This plate closes the slanted underside of a scanner housing on a driverless truck, and carries the scanner.

- The housing is welded from 3 mm steel. Its underside is 255 mm long and 228 mm wide.
- The scanner's body, 100 × 100 mm, passes through the plate in its middle. Its flange, 108 × 140 mm, lies against the outside.
- Four M5 screws hold the flange, at 45 mm either way along the plate and 62 mm either way across it.
- The scanner weighs 0.8 kg and may be changed in service. The inside can't be reached once the housing is closed. 120 a year.

Since nobody can hold a nut inside the closed housing, the threads must stay with the plate. A 3 mm sheet alone gives M5 fewer than four turns, so four self-clinching nuts are pressed in before the plate is welded to its housing. They need 6.4 mm holes.

The window is 104 mm square, which leaves 2 mm round the scanner's body. The flange still covers it, by 2 mm along the plate and 18 mm across. Between the window and each nut's hole there remain 62 − 3.2 − 52 = 6.8 mm of sheet.

The plate is 253 mm long, 2 mm less than the underside, and has the housing's full width. It is flat 3 mm DC01, the same thickness as the walls it is welded to, and laser cutting makes its outline, window and holes in one step.

The part in FreeCAD (millimetres):

```python
"""Arm hood floor."""

import FreeCAD as App
import Part
from FreeCAD import Vector

SHEET = 3
CLINCH = {5: (6.4, 8.7, 2), 6: (8.7, 11, 4)}  # self-clinching nuts: shank, body, height
M5_NUT = CLINCH[5][0]
ARM_HOOD = (230, 228, 45, 155, 0)
ARM_SCREWS = [(u, v) for u in (-45, 45) for v in (-62, 62)]


def window(centre, size, radius):
    x, y = centre
    w, h = size
    box = Part.makeBox(w, h, SHEET, Vector(x - w / 2, y - h / 2, 0))
    corners = [e for e in box.Edges if e.BoundBox.ZLength > SHEET / 2]
    return box.makeFillet(radius, corners)


def holes(d, *spots):
    return [Part.makeCylinder(d / 2, SHEET, Vector(x, y, 0)) for x, y in spots]


def underside(length, _, nose, root, root_at):
    """The length of a hood's slanted underside."""
    a, b = Vector(root_at, 0, -root), Vector(length, 0, -nose)
    return (b - a).Length


length, width = underside(*ARM_HOOD) - 2, ARM_HOOD[1]
floor = Part.makeBox(length, width, SHEET, Vector(-length / 2, -width / 2, 0))
floor = floor.cut([window((0, 0), (104, 104), 3)] + holes(M5_NUT, *ARM_SCREWS))

result = floor
Part.show(result)
```
